A robot's front shin links come in pairs, with inner faces 44 mm apart, and a servo drives only one link of each pair. Your part joins them across the front of the shin, so that the second link follows the first, and shields the leads behind it from kicks.

Measure down from the links' upper axis. The part's mid-plane lies 10.5 mm ahead of the pivots' line. Each link is 1.9 mm thick and has 2.2 mm holes at 33 and 68 mm, and between them, at 50.5 mm, a notch open to the front, 10.3 mm wide and made for 3.04 mm sheet. Knee and ankle parts swing close by, so stay between 27 and 74 mm.

The servo stalls at 6.8 N m, and half of that has to reach the other link. One robot a year has two shins.

Carrying 3.4 N m from one link to the other twists the panel about its cross axis. For a plate 43 mm high and 3.04 mm thick the shear is 3,400 / (43 x 3.04² / 3) = 26 MPa, which 6061-T6 takes easily. Stiffness matters more: half the thickness would twist eight times as far and let the second link lag.

I leave the panel solid, because windows would cost that stiffness and let a kick through to the leads. It runs from 29 to 72 mm below the axis, 2 mm inside the room at each end.

The sheet is laser-cut to 44 mm between the links, with a 10 mm tab on each side that fills the link's thickness. The tabs locate the panel and take a kick from the front. They can't carry the torque, since the notches are open and leave 0.3 mm of play. Two M2 screws in each edge, 35 mm apart, do that and pull the links against the panel. Each takes 3,400 / 35 = 97 N across the sheet, or 47 MPa on its 2.07 mm² section, which steel bears easily. Their threads are 5.2 mm long and leave 0.5 mm of wall on either side, so they are tapped in a jig. Even if only the first 2 mm of thread bears, the wall shears at 97 / (2 x 0.52 x 2) = 47 MPa, which 6061-T6 takes too.

CAD program (build123d, mm):

```python
"""Shin cover."""

import math
from functools import cache
from build123d import *

LINK = 1.9
THICK = 3.04
PITCH = {2: 0.4, 2.5: 0.45, 3: 0.5}
EDGE_THREAD = 5.2  # M2 threads in the edges of thick plates leave 0.5 of wall, so they are tapped in a jig
TAB = 10
CORNER = 1
LEG_SERVO_H = 35
HORN_RISE = 4.5
LEG_HORN_FACE = LEG_SERVO_H / 2 + HORN_RISE
LINK_L = 88
PANELS = {"Thigh cover": (-6.5, (-6, -76), (-10, -69)), "Thigh truss": (12, (-31.5, -79.5), (-34.5, -76.5)),
          "Shin cover": (-10.5, (-29, -72), (-33, -68)), "Shin truss": (8.5, (-10, -74), (-13, -71))}
TRUSS_RAIL, TRUSS_END, TRUSS_BAR = 3.5, 6, 3.2
X = Vector(1, 0, 0)


def tab(at, toward, sheet, width=TAB):
    with Locations(Pos(*at) * Rot(0, 0, toward)):
        Rectangle(2 * sheet, width)


def drilled_depth(d, thread):
    return thread + 2 * PITCH[d]


@cache
def blind_thread(d, thread):
    """What the tap and its drill take away, from z = 0 down."""
    core, depth = (d - PITCH[d]) / 2, drilled_depth(d, thread)
    with BuildPart() as hole:
        with BuildSketch(Plane.XZ):
            Polygon((0, 0), (0, -depth - core / math.tan(math.radians(59))), (core, -depth), (core, -thread), (d / 2, -thread), (d / 2, 0), align=None)
        revolve(axis=Axis.Z)
    return hole.part


def tap_into(points, outward, d=2, thread=EDGE_THREAD):
    with Locations(*[Plane(p, z_dir=outward).location for p in points]):
        add(blind_thread(d, thread), mode=Mode.SUBTRACT)


def panel(name, truss=False):
    """Lies between a pair of links and makes them one frame."""
    _, (top, bottom), screws = PANELS[name]
    middle, wide, high = (top + bottom) / 2, 2 * (LEG_HORN_FACE - TRUSS_RAIL), top - bottom - 2 * TRUSS_END
    with BuildSketch() as windows:
        Rectangle(wide, high)
        for slope in (math.degrees(math.atan2(high, wide)), -math.degrees(math.atan2(high, wide)), 0):
            Rectangle(2 * LINK_L, TRUSS_BAR, rotation=slope, mode=Mode.SUBTRACT)
        fillet(vertices(), CORNER)
    with BuildPart() as plate:
        with BuildSketch():
            with Locations((0, middle)):
                RectangleRounded(2 * LEG_HORN_FACE, top - bottom, CORNER / 2)
                if truss:
                    add(windows.sketch, mode=Mode.SUBTRACT)
            for s in (1, -1):
                tab((s * LEG_HORN_FACE, middle), 0, LINK)
        extrude(amount=THICK)
        for s in (1, -1):
            tap_into([(s * LEG_HORN_FACE, y, THICK / 2) for y in screws], s * X)
    return plate.part


@cache
def make_shin_cover():
    return panel("Shin cover")


result = make_shin_cover()
```
